- The elastic body of a six-axis force sensor between a robot's wrist and its tool. All tool loads pass through it.
- Tool side, below: a Ø32 face with a Ø12 pilot 3 mm high, six M4 threads on radius 11 and three 4 mm dowels on radius 12, between the threads.
- Wrist side, above: a ring-shaped ledge from radius 27 outward, in a Ø78 pocket. Six M4 screws come from above on radius 32; two 4 mm dowels sit between them.
- Between the tool flange's rim and that ledge there is 8 mm of height, and the sensor's ring, which is fixed to the wrist side, may not touch the rim.
- The electronics read six foil shear bridges, each 5 × 5 mm.
- Measures 80 N and 8 N m on top of what the tool's payload puts on it (12.5 kg, so 123 N of weight); must survive 54 N m in any direction.
- 1,500 a year.

Six directions need six independent signals, so I join a hub and a ring by three spokes and put two bridges on each: the top one reads side force and torque, the flank one thrust and tilt.

The spokes are 7 × 7 mm and short, from radius 16 to 27. Shear is even along a spoke, so a gauge placed a little off still reads right. With 2.5 mm fillets in the corners, 6.2 mm of straight flank is left for the 5 mm gauge.

54 N m of tilt puts about 2 × 54 / (3 × 0.0215) = 1.7 kN on one spoke, and bends its root to about 160 MPa. 7075-T6 takes that with a wide margin and springs back cleanly.

The disc is turned, Ø77.8 × 7, then its windows are milled. At 7 mm it stands 1 mm clear of the flange's rim. Dowels take the side loads, since slip under the screws would read as force.

CAD program (CadQuery, mm):

```python
"""Force sensor. A hub on three short spokes, whose shear is even along them. Bridges of 45 degree grids on their flanks read thrust and tilt, those on their tops side force and torque."""

import math
import cadquery as cq

CLEAR = {3: 3.4, 4: 4.5, 5: 5.5, 6: 6.6, 8: 9, 10: 11}
PILOT_R = 6
SENSOR = 7
SENSOR_R = 39
SENSOR_HUB_R = 16
SENSOR_RING_R = 27
SPOKE = 7
SPOKES = 3
SENSOR_SCREWS = 6
HUB_SCREWS_R = 11
RING_SCREWS_R = 32
SENSOR_PIN = 4
HUB_PINS_R = 12
SPOKE_FILLET = 2.5
SENSOR_PLAY = 0.1
SOCKET_ANGLE = 90


def polar(r, angle):
    return r * math.cos(math.radians(angle)), r * math.sin(math.radians(angle))


def circle_of(r, count, start=0):
    return [polar(r, start + k * 360 / count) for k in range(count)]


HUB_PINS, RING_PINS = circle_of(HUB_PINS_R, SPOKES, SOCKET_ANGLE), circle_of(RING_SCREWS_R, SPOKES, SOCKET_ANGLE)[:2]


def sensor_windows():
    spokes = (
        cq.Workplane("XY")
        .polarArray(SENSOR_RING_R, 30, 360, SPOKES)
        .rect(2 * SENSOR_HUB_R, SPOKE)
        .extrude(SENSOR)
    )
    return (
        cq.Workplane("XY")
        .circle(SENSOR_RING_R)
        .circle(SENSOR_HUB_R)
        .extrude(SENSOR)
        .cut(spokes)
        .edges("|Z")
        .filter(lambda e: abs(e.Center().y) > 0.01)
        .fillet(SPOKE_FILLET)
    )


sensor = (
    cq.Workplane("XY")
    .circle(SENSOR_R - SENSOR_PLAY)
    .extrude(SENSOR)
    .cut(sensor_windows())
    .faces(">Z")
    .workplane(origin=(0, 0, SENSOR))
    .hole(2 * PILOT_R)
    .polarArray(RING_SCREWS_R, 0, 360, SENSOR_SCREWS)
    .hole(4)
    .polarArray(HUB_SCREWS_R, 0, 360, SENSOR_SCREWS)
    .hole(CLEAR[4])
    .pushPoints(HUB_PINS + RING_PINS)
    .hole(SENSOR_PIN)
)

result = sensor
```
